Between a bench and a robot's pedestal, a Ø21.5 mm conduit with air and signals crosses a classroom floor and needs a channel; the datum is the channel's middle at floor level, with y along it and x across. The bench stands over the channel from y −67 to its end at y −210, with the bench's floor 67 mm up. Two clips hold the conduit by one M5 screw and nut each, at y −180 and y +125 and 24 mm above the floor, with its axis 22 mm from the wall that carries them, and it rises out of the channel at both ends. A separate lid of 1 mm sheet, 220 mm long and 102 mm wide, covers the middle with its top 50 mm above the floor and is held by 2.9 mm tapping screws at y ±90, 41 mm up on both sides; 100 channels are needed a year.

Nothing here carries much load, so the channel is 1 mm galvanised sheet, laser-cut and folded into a U. It needs no paint.

It is 99 mm wide, to go inside the lid, and 420 mm long, so both clips lie within it. The lid is 100 mm wide inside, so a channel of 100 mm would leave no play for the few tenths by which folded sheets vary; 99 mm leaves 0.5 mm on each side. The walls are 48 mm high, which leaves room under the lid. Both ends stay open for the conduit to rise.

The clips' Ø5.5 holes are in one wall only. No cable or hose passes through the walls, so they have no larger holes. The tapping screws bite in Ø2.3 holes in both walls. Two Ø9 holes in the bottom, at y ±150 and on opposite sides of the centre line, take the floor screws. They lie beyond the lid's ends, but the one at y −150 is under both the bench and the conduit, so the channel is screwed down before the bench is set over it and the conduit is laid.

CAD program (FreeCAD, mm):

```python
"""Floor duct."""

import math
import FreeCAD as App
import Part
from FreeCAD import Vector

CLEAR = {3: 3.4, 4: 4.5, 5: 5.5, 6: 6.6, 8: 9, 10: 11, 12: 13.5, 16: 18}
DUCT = (99, 420, 50)  # its lid is 100 wide inside, for 0.5 of play on each side
DUCT_HOLDERS = [(-180, 24), (125, 24)]
ACROSS, UP = Vector(1, 0, 0), Vector(0, 0, 1)


def folded(w, h, deep, t):
    """A sheet on z = 0, w by h outside, with flanges bent up at an inner radius of one thickness on its x sides."""
    x, out = w / 2, w / 2 - 2 * t

    def point(px, pz):
        return Vector(px, -h / 2, pz)

    def line(a, b):
        return Part.LineSegment(point(*a), point(*b)).toShape()

    def bend(side, r):
        d = r * math.sqrt(0.5)
        return Part.Arc(
            point(side * out, 2 * t - r),
            point(side * (out + d), 2 * t - d),
            point(side * (out + r), 2 * t),
        ).toShape()

    profile = Part.Wire([
        line((-out, 0), (out, 0)),
        bend(1, 2 * t),
        line((x, 2 * t), (x, deep)),
        line((x, deep), (x - t, deep)),
        line((x - t, deep), (x - t, 2 * t)),
        bend(1, t),
        line((out, t), (-out, t)),
        bend(-1, t),
        line((t - x, 2 * t), (t - x, deep)),
        line((t - x, deep), (-x, deep)),
        line((-x, deep), (-x, 2 * t)),
        bend(-1, 2 * t),
    ])
    return Part.Face(profile).extrude(Vector(0, h, 0))


duct = folded(DUCT[0], DUCT[1], DUCT[2] - 2, 1)

bores = [Part.makeCylinder(9 / 2, 1, Vector(x, y, 0), UP) for x, y in [(30, -150), (-30, 150)]]  # floor fixing
bores += [Part.makeCylinder(CLEAR[5] / 2, DUCT[0], Vector(0, y, z), ACROSS) for y, z in DUCT_HOLDERS]
bores += [Part.makeCylinder(2.3 / 2, 120, Vector(-60, y, DUCT[2] - 9), ACROSS) for y in (-90, 90)]

result = duct.cut(bores)
Part.show(result)
```
